- Turns a chilled sample tray from a belt pulley below it. The tray's weight is carried elsewhere.
- Datum: top face of the upper bearing, z up.
- Two 6002 bearings, bore 15 and width 9, at z −9 to 0 and −40 to −31. A sleeve parts their inner rings. They must not creep on the shaft.
- Pulley: bore 15, z −70 to −40, slid on from below; its M4 set screw is at z −65, at right angles to the hub's coiled pin.
- Drive hub: bore 14, z 6.5 to 32.5, held by a 4 mm coiled pin that needs a 4.1 mm cross hole at z 18.
- A knob's M6 stud enters 8 mm from the top.
- Torque: 1.8 N m, 2.5 N m at peak.
- Cold parts above it drip. 300 a year.

The bearings and the hub fix the diameters, and strength is no concern: 2.5 N m in the 14 mm nose is a nominal 6 MPa even at the cross hole. What matters is the fits.

The journal is 15.01 mm, a light press for both bearings. Below it the shaft drops to 14.98 mm, so the pulley slides on by hand. A collar, 19 mm across and 6.5 mm high, bears on the upper bearing's inner ring alone and carries the hub above the bearing. The nose is 13.98 mm for the hub's bore.

A flat, 1 mm deep and 12 mm long, gives the set screw a seat and keeps its burr out of the pulley's bore. The cross hole is 4.1 mm. The M6 thread is 9 mm deep, and its drill point stops about 1 mm above the cross hole.

I choose 303 stainless: it stands the condensation and turns freely. Journal, collar and nose are turned first, then the flat, thread and cross hole are added.

CAD program (build123d, mm):

```python
"""Spindle."""

import math
from build123d import *

UP = (0, 0, 1)
BACK = (0, 1, 0)


def sites(way, *points):
    """Places for holes and their screws: on the face, looking out of it."""
    return [Location(Plane(origin=p, z_dir=way)) for p in points]


def behind(places, grip):
    """The same holes on the far face of the work."""
    return [p * Pos(0, 0, -grip) * Rot(180, 0, 0) for p in places]


PORT = 6.35  # this and the next are threads in the table of core diameters; the spindle has neither
NECK = 20.25
CORE = {2.5: 2.05, 3: 2.5, 4: 3.3, 6: 5.0, 10: 9.0, PORT: 5.45, NECK: 17.75}
BEARING_ID = 15
BEARING_W = 9
BEARING_Z = (-4, 27)  # undersides of the bearings, from a zero 36 below the datum; only their distance counts here
SPINDLE_L = 70
COLLAR_H = 6.5
NOSE_D = 14
HUB_H = 26
KNOB_THREAD = 9
CROSS_PIN_Z = 11.5
CROSS_HOLE = 4.1


def outline(*corners):
    """A sketch through corners (u, v) or (u, v, radius)."""
    area = sum(a[0] * b[1] - b[0] * a[1] for a, b in zip(corners, corners[1:] + corners[:1]))
    with BuildSketch() as shape:
        Polygon(*[c[:2] for c in (corners if area > 0 else corners[::-1])], align=None)
        for u, v, radius in (c for c in corners if len(c) == 3):
            fillet(shape.vertices().sort_by_distance((u, v, 0))[0], radius)
    return shape.sketch


def slab(xs, ys, zs, mode=Mode.ADD):
    with Locations((min(xs), min(ys), min(zs))):
        Box(*(abs(b - a) for a, b in (xs, ys, zs)), align=Align.MIN, mode=mode)


def span(size, middle=0):
    return (middle - size / 2, middle + size / 2)


def turned(*profile, mode=Mode.ADD):
    """Revolves a profile of (radius, z) corners about the z axis."""
    revolve(Plane.XZ * outline(*profile), Axis.Z, mode=mode)


def drill(places, d, depth, point=False):
    with Locations(*places):
        Cylinder(d / 2, depth, align=(Align.CENTER, Align.CENTER, Align.MAX), mode=Mode.SUBTRACT)
    if point:
        with Locations(*behind(places, depth)):
            Cone(d / 2, 0, d / 2 / math.tan(math.radians(70)), align=(Align.CENTER, Align.CENTER, Align.MIN), mode=Mode.SUBTRACT)


r, nose, top = BEARING_ID / 2, NOSE_D / 2 - 0.01, COLLAR_H + HUB_H
tail, journal, step = r - 0.01, r + 0.005, BEARING_Z[0] - BEARING_Z[1] - BEARING_W  # the pulley slides on, the bearings are pressed
with BuildPart() as spindle:
    turned((0, -SPINDLE_L), (r - 0.7, -SPINDLE_L), (tail, 0.7 - SPINDLE_L), (tail, step), (journal, step + 1), (journal, 0), (9.5, 0), (9.5, COLLAR_H),
           (nose, COLLAR_H), (nose, top - 0.7), (nose - 0.7, top), (0, top))
    slab((r - 1, r), span(BEARING_ID), (-SPINDLE_L, 12 - SPINDLE_L), Mode.SUBTRACT)
    drill(sites(UP, (0, 0, top)), 6, KNOB_THREAD)
    drill(sites(UP, (0, 0, top)), CORE[6], KNOB_THREAD + 1.6, point=True)
    drill(sites(BACK, (0, NOSE_D, COLLAR_H + CROSS_PIN_Z)), CROSS_HOLE, 2 * NOSE_D)

result = spindle.part
```
